Two of these upright plates make a beam that rocks ±3° on a pin and carries a steered wheel at x = 450 and a castor at x = −450. Datum: the floor under the pin. Each plate takes half of an 18.9 kN wheel load.

The pin's boss, 96 mm outside, passes through at z = 252. The steered unit's pad seats at z = 349, with M10 screws from below at x = 375, 410, 490 and 525, up to 25 mm deep; its gear sweeps 231 mm round x = 450, up to z = 332. The castor's pad, 220 wide, seats at z = 299. At 3° the top edge must lie flat under steel bars at z = 432, x = ±245 to ±305. A 470 mm buffer plate joins the tops. Cables, 40 × 30, cross at x = 150, z = 356. The frame starts at x = ±620 and z = 457. 40 a year.

The shape is a deep belly round the pin and a shallow arm over the steering gear. The arm governs. At x = 233 it is 70 mm high, between the pad's seat and the top, and sees 9.45 kN × 217 mm = 2.05 kN·m. In 19.05 mm plate that is 132 MPa, comfortable for S355. The thickness also leaves 4.5 mm on each side of an M10 thread in the lower edge.

The top is level at z = 419 for the buffer plate. From x = ±250 to ±320 it slopes down by 3°, so at full rock it meets the stop bar along a face and not on a corner. The belly reaches 72 mm below the pin, which leaves metal all round the boss, and its corners are rounded to 40 mm.

The cable window is 60 × 44 with R20 corners, room for the bundle and an edge liner. All of it is laser-cut; only the edge threads are added afterwards.

CAD program (CadQuery, mm):

```python
"""Pendulum web, drawn flat: x runs from the pin, y is the height above the floor (the brief's z), and z is the plate's thickness."""

import math
import cadquery as cq

T13 = 12.7
T19 = 19.05
T25 = 25.4
DECK = 470
SKIN = T13
UNDER = DECK - SKIN  # underside of the deck
WHEEL_X = 450
LOOM_X, LOOM_Z = 150, 356  # the drive cables cross the web here
PIVOT_Z = 252
ROCK = 3
RING_TOP = 327
PAD_T = 22
WEB_END = 590
WEB_KNEES, WEB_BELLY, WEB_LAND, WEB_TIP = (-160, -60, 70, 215), 72, (250, 320), 384  # where the webs' edges turn
CASTER_H = 280


def sin(degrees):
    return math.sin(math.radians(degrees))


def cos(degrees):
    return math.cos(math.radians(degrees))


def window(centre, width, height, radius):
    """A rounded plug that cuts an opening through the web."""
    return cq.Workplane("XY", origin=(*centre, 0)).rect(width, height).extrude(T19).edges("|Z").fillet(radius)


BOSS_D = 96
RING_SEAT, CASTER_SEAT = RING_TOP + PAD_T, CASTER_H + T19
LOOM_WINDOW = (60, 44, 20)
WEB_WINDOW_AT = (LOOM_X - 2, LOOM_Z)
PAD_SCREW_XS, PAD_SCREW_DEPTH = (-75, -40, 40, 75), 25


def land(x):
    """The height of a web's top edge where it lies level under a stop bar at full rock."""
    return PIVOT_Z + (UNDER - T25 - PIVOT_Z - x * sin(ROCK)) / cos(ROCK)


def web_taps():
    """The pad screws' holes, running up from the ring seat."""
    return (
        cq.Workplane("XZ", origin=(WHEEL_X, RING_SEAT, T19 / 2))
        .pushPoints([(x, 0) for x in PAD_SCREW_XS])
        .circle(5)
        .extrude(-PAD_SCREW_DEPTH)
    )


knees = list(zip(WEB_KNEES, (CASTER_SEAT, PIVOT_Z - WEB_BELLY, PIVOT_Z - WEB_BELLY, RING_SEAT)))
lands = [(x, land(x)) for x in WEB_LAND]
outline = [
    (20 - WEB_END, CASTER_SEAT),
    *knees,
    (WEB_END, RING_SEAT),
    (WEB_END, WEB_TIP),
    *lands[::-1],
    *[(-x, z) for x, z in lands],
    (20 - WEB_END, CASTER_SEAT + 45),
]

web = (
    cq.Workplane("XY")
    .polyline(outline)
    .close()
    .extrude(T19)
    .edges("|Z")
    .edges(cq.selectors.BoxSelector((WEB_KNEES[0] - 1, PIVOT_Z - WEB_BELLY - 1, -1), (WEB_KNEES[-1] + 1, RING_SEAT + 1, T19 + 1)))
    .fillet(40)
)
web = web.cut(cq.Workplane("XY", origin=(0, PIVOT_Z, 0)).circle((BOSS_D + 0.4) / 2).extrude(T19))
web = web.cut(window(WEB_WINDOW_AT, *LOOM_WINDOW))
web = web.cut(web_taps())

result = web
```
